A track robot's drive hangs through a hole in its carriage on a plate that must shift about 3 mm either way to set the pinion's mesh with the rack. All sizes are from the gearbox axis. The gearbox body is 90 in diameter, its flange 166, with four M8 screws on a 150 circle, two of them in line with the shift. The carriage has M10 threads 58 toward the rack and 80 to each side, and 70 away from the rack and 70 to each side. Their screws have washers 25 across and 4 thick.

Two M6 screws pull the plate toward the rack, 22 to each side and 6 above the carriage, from a block whose face is 92 away. On one side the robot's base stands 90 off, from 46 away from the rack onward. The pinion's thrust is 4.2 kN along the rack, 1.6 kN off it and 1.5 kN up or down. Make 200 a year.

All but the two threads in its edge lies in one flat outline, so the plate is laser-cut from 12 mm S235, then drilled and tapped. The gearbox drops into a hole of 90.4 and is held by four M8 threads.

Four slots, 11 wide with 6 between their end centres, let the plate move 3 either way toward the rack. Once set, it holds by friction: four M10 screws at about 27 kN and 0.12 give 13 kN, against a thrust of √(4.2² + 1.6²) = 4.5 kN. The thick washers must not be left out: a bare head would bear on only about 45 mm² beside its slot, at 600 MPa, and sink into the S235.

The edge nearest the rack is 85 from the axis and 192 long. There the two pull screws enter M6 threads 18 deep at mid-thickness, with 3 mm of steel above and below. The plate narrows to 164 at the other edge. Kept at 96 to each side it would run into the base at 90; tapered, it clears it by about 4.

CAD program (build123d, mm):

```python
"""Drive plate."""

import math
from typing import NamedTuple
from build123d import *

PITCH = {3: 0.5, 4: 0.7, 5: 0.8, 6: 1, 8: 1.25, 10: 1.5, 12: 1.75, 16: 2}
CORE = {3: 2.5, 4: 3.3, 5: 4.2, 6: 5, 8: 6.8, 10: 8.5, 12: 10.2, 16: 14}
CLEAR = {3: 3.4, 4: 4.5, 5: 5.5, 6: 6.6, 8: 9, 10: 11, 12: 13.5, 16: 18}


class Holes(NamedTuple):
    """A pattern of holes that go into a face. kind: drill, tap or ream; sink: a counterbore's diameter and depth."""

    face: Plane
    points: list
    d: float
    depth: float
    kind: str = "drill"
    through: bool = True
    sink: tuple = ()

    def mouths(self, lift=0):
        return [self.face.location * Pos(x, y, lift) for x, y in self.points]

    def seats(self, *frames, lift=0):
        """Where the screws' heads bear, for each copy of the piece."""
        return [frame * mouth for frame in frames for mouth in self.mouths(lift - (self.sink[1] if self.sink else 0))]

    def between(self, x0, x1):
        return self._replace(points=[(x, y) for x, y in self.points if x0 < x < x1])

    def from_behind(self):
        """The same through holes, as the other side sees them."""
        face = Plane(self.face.origin - self.face.z_dir * self.depth, x_dir=self.face.x_dir, z_dir=-self.face.z_dir)
        return self._replace(face=face, points=[(x, -y) for x, y in self.points], sink=())


def tapped(face, points, d, depth):
    return Holes(face, points, d, depth, "tap", False)


def top(z, x=0, y=0):
    return Plane((x, y, z), x_dir=(1, 0, 0), z_dir=(0, 0, 1))


def across(x, way=1, z=0):
    """A face that looks along +X or -X; its own y points up."""
    return Plane((x, 0, z), x_dir=(0, way, 0), z_dir=(way, 0, 0))


def polar(r, angle):
    return r * math.cos(math.radians(angle)), r * math.sin(math.radians(angle))


def circle(pcd, count, start=0):
    return [polar(pcd / 2, start + 360 * k / count) for k in range(count)]


def grid(xs, ys):
    return [(x, y) for x in xs for y in ys]


def both(v):
    return -v, v


DRIVE_BACK, DRIVE_FRONT, DRIVE_PLATE_T, DRIVE_SLOT = (-85, 96), (90, 82), 12, 6  # corners of the plate, which narrows to pass the base
DRIVE_BOLTS = [*grid([-58], both(80)), *grid([70], both(70))]
ADJUSTER_W = 20
PULL_HOLES = Holes(across(-ADJUSTER_W / 2, -1, DRIVE_PLATE_T / 2), grid(both(22), [0]), CLEAR[6], ADJUSTER_W)
PULL_TAPS = tapped(across(DRIVE_BACK[0], -1, DRIVE_PLATE_T / 2), PULL_HOLES.points, 6, 18)
PLANET_D = 90
PLANET_PCD = 150
DRIVE_PLATE_TAPS = Holes(top(DRIVE_PLATE_T), circle(PLANET_PCD, 4), 8, DRIVE_PLATE_T, "tap")


def drill(*sets):
    for holes in sets:
        with Locations(*holes.mouths()):
            Hole(holes.d / 2, holes.depth)
            if holes.kind == "tap" and not holes.through:
                Hole(CORE[holes.d] / 2, holes.depth + 3 * PITCH[holes.d])
            if holes.sink:
                Hole(holes.sink[0] / 2, holes.sink[1])


def outline(face, points, radius=0):
    with BuildSketch(face) as sketch:
        Polygon(*points, align=None)
        if radius:
            fillet(sketch.vertices(), radius)
    return sketch.sketch.faces()[0] if sketch.sketch.faces()[0].normal_at().dot(face.z_dir) > 0 else -sketch.sketch.faces()[0]


def plate(flat, thickness, *holes, edge=0):
    """edge: the chamfer round the outline of both faces."""
    with BuildPart() as part:
        extrude(flat, thickness)
        if edge:
            chamfer([e for face in part.faces().filter_by(Plane.XY) for e in face.outer_wire().edges()], edge)
        drill(*holes)
    return part.part


def slotted(blank, hole, bolts, screw, slot):
    with BuildSketch() as flat:
        add(blank)
        Circle(hole / 2, mode=Mode.SUBTRACT)
        with Locations(*bolts):
            SlotCenterToCenter(slot, CLEAR[screw], mode=Mode.SUBTRACT)
    return flat.sketch


def flat_drive_plate():
    corners = [DRIVE_FRONT, DRIVE_BACK, *((x, -y) for x, y in (DRIVE_BACK, DRIVE_FRONT))]
    return slotted(outline(Plane.XY, corners, 6), PLANET_D + 0.4, DRIVE_BOLTS, 10, DRIVE_SLOT)  # the slots let the mesh be set


result = plate(flat_drive_plate(), DRIVE_PLATE_T, DRIVE_PLATE_TAPS, PULL_TAPS)
```
